Two folding blades are carried on a motor by this hub. Datum: the motor's flat top is z = 0 on the shaft axis; mm.

- Motor top: four M3 threads on a 15 mm square. The shaft's head, 14 diameter and 1.5 high, stands up in the middle.
- Blades: pivot axes 23 each side of the shaft. Each root is 8 thick and 22 across, with a 10.2 eye, between two washers 0.5 thick.
- A flat plate closes the top. The motor's M3 screws pass through it, and an M4 screw at each pivot sets the blade's friction.
- Blades must fold at least 90 degrees either way, and go no further than about 95.
- Loads: 2.1 kN outward pull per blade at 7,000 rpm, 110 N thrust, 3 N m.
- The hub centres itself on the shaft's head.
- Rain and dust; 480 needed yearly.

Each blade pulls 2.1 kN on its pivot, so I make the pivots solid with the hub and mill the whole from 7075. The posts are 9.94 mm across with an M4 thread inside. Even without help from the top plate, the pull acts 4.5 mm above the post's foot and gives about 100 MPa there.

The base is a bar 5.5 mm thick with round ends of 22 mm, the width of the blade roots. A 22 mm square block in the middle rises to 14.5 mm, which leaves 9 mm above the bar for root and washers. The block also carries the top plate, so the M3 screws clamp metal to metal. Its corners stop a folded blade at about 95 degrees.

The posts end 0.4 mm below the block's top. Without that gap the M4 screws would only clamp the plate to the posts, and the friction couldn't be set. A 14.05 mm recess underneath centres the hub on the shaft's head.

The model, in CadQuery:

```python
"""Propeller hub."""

import cadquery as cq


def four(x, y):
    return [(x, y), (-x, y), (-x, -y), (x, -y)]


SHAFT_HEAD, SHAFT_HEAD_H = 14, 1.5
PIVOT_X = 23
PIVOT_D = 10
YOKE_T = 5.5
HUB_BLOCK = 22
PROP_AT = four(7.5, 7.5)
ROOT_T = 8
SHIM = 0.5
HUB_H = YOKE_T + ROOT_T + 2 * SHIM
POST_TOP = HUB_H - 0.4  # short of the clamp plate, so that the screw squeezes the root

PIVOTS = [(PIVOT_X, 0), (-PIVOT_X, 0)]


def yoke_plan():
    return cq.Workplane("XY").slot2D(2 * PIVOT_X + HUB_BLOCK, HUB_BLOCK)


block = cq.Workplane("XY").rect(HUB_BLOCK, HUB_BLOCK).extrude(HUB_H)
posts = cq.Workplane("XY").pushPoints(PIVOTS).circle(PIVOT_D / 2 - 0.03).extrude(POST_TOP)

result = (
    yoke_plan()
    .extrude(YOKE_T)
    .union(block)
    .union(posts)
    .copyWorkplane(cq.Workplane("XY", origin=(0, 0, HUB_H)))
    .pushPoints(PIVOTS)
    .hole(4)
    .pushPoints(PROP_AT)
    .hole(3.2)
    .copyWorkplane(cq.Workplane("XY"))
    .circle((SHAFT_HEAD + 0.05) / 2)
    .cutBlind(SHAFT_HEAD_H + 0.5)
    .faces("<Z")
    .edges(cq.selectors.NearestToPointSelector((0, 0, 0)))
    .chamfer(0.3)
)
```
